Wanted: the catch that rides on a headgate's handle and holds it against a toothed plate.

With the handle's axle as datum and the gate open:
- the catch turns on a 24 mm pin at radius 160 mm, 31° above horizontal;
- the tooth that holds it has a radial face at 65.25°, between radii of 124 and 130 mm. Teeth repeat every 5°; the gap is 1.2° wide at the root and 4.2° at the rim;
- a 6 mm release rod hooks into it 43 mm outward of the pin and moves down 5 mm. That must free it completely. A spring draws the rod back up, with 17 N at rest;
- 13 mm of thickness is free.

Load tries to turn the handle back, with up to 18 kN at the tooth. The catch must not jump out under load. It clicks over the teeth at every closing, in dirt and frost. 300 a year.

Staying in under load comes from the geometry. The nose has a radial face at 65°. The tooth's push on it passes about 6 mm to one side of the pin, on the side that turns the nose inward, so load seats the catch.

The nose is about 90 mm from the pin and the rod 43 mm. A 5 mm press therefore lifts the nose 5 × 90 / 43 = 10 mm, well clear of 6 mm teeth. The nose is 0.5° wide at its tip and tapers, so it fits the 1.2° root gap. The rod's spring draws it in: with the gate shut, the catch's own weight would swing the nose out.

Contact is 6 × 12 mm: 18,000 / 72 = 250 MPa, on an edge that also scrapes over teeth. I use 12 mm wear plate of 450 HB, laser cut and zinc coated.

The hub's radius is 22 mm, which leaves 9.7 mm around the drilled 24.6 mm hole. The rod's hole is 6.8 mm.

The model, in OpenSCAD:

```openscad
// Pawl.

$fn = 96;

LEAF_T = 12;
RIM_R = 130;
TOOTH_H = 6;
// the load draws the nose in, at 3.6 degrees
NOSE_ANGLE = 65;
NOSE_LAND = 0.5;
NOSE_HEEL = 6;
NOSE_RISE = 14;
NOSE_R = 8;
HEAD_ANGLE = 31;
PAWL_R = 160;
HEAD_END_R = 26;
PAWL_HUB_R = 22;
PAWL_TAIL_R = 10;
PIN_HOLE = 24.6;
HANDLE_D = 34;
HOOK_HOLE = 6.8;
PAWL_TAIL = HEAD_END_R + HANDLE_D / 2;

function polar(radius, angle) = radius * [cos(angle), sin(angle)];

// Two discs and the web between their tangents.
module web(a, radius_a, b, radius_b) {
    hull() {
        translate(a) circle(r = radius_a);
        translate(b) circle(r = radius_b);
    }
}

PAWL_AT = polar(PAWL_R, HEAD_ANGLE);
TAIL_AT = PAWL_AT + [PAWL_TAIL, 0];
ROOT_R = RIM_R - TOOTH_H;

brow = polar(RIM_R + NOSE_RISE, NOSE_ANGLE);

module nose() {
    polygon([
        polar(ROOT_R, NOSE_ANGLE),
        polar(ROOT_R, NOSE_ANGLE - NOSE_LAND),
        polar(RIM_R + NOSE_R, NOSE_ANGLE - NOSE_HEEL),
        brow,
    ]);
}

module pawl() {
    linear_extrude(height = LEAF_T)
        difference() {
            union() {
                web(PAWL_AT, PAWL_HUB_R, brow + polar(NOSE_R, NOSE_ANGLE - 90), NOSE_R);
                web(PAWL_AT, PAWL_HUB_R, TAIL_AT, PAWL_TAIL_R);
                nose();
            }
            translate(PAWL_AT) circle(d = PIN_HOLE);
            translate(TAIL_AT) circle(d = HOOK_HOLE);
        }
}

pawl();
```
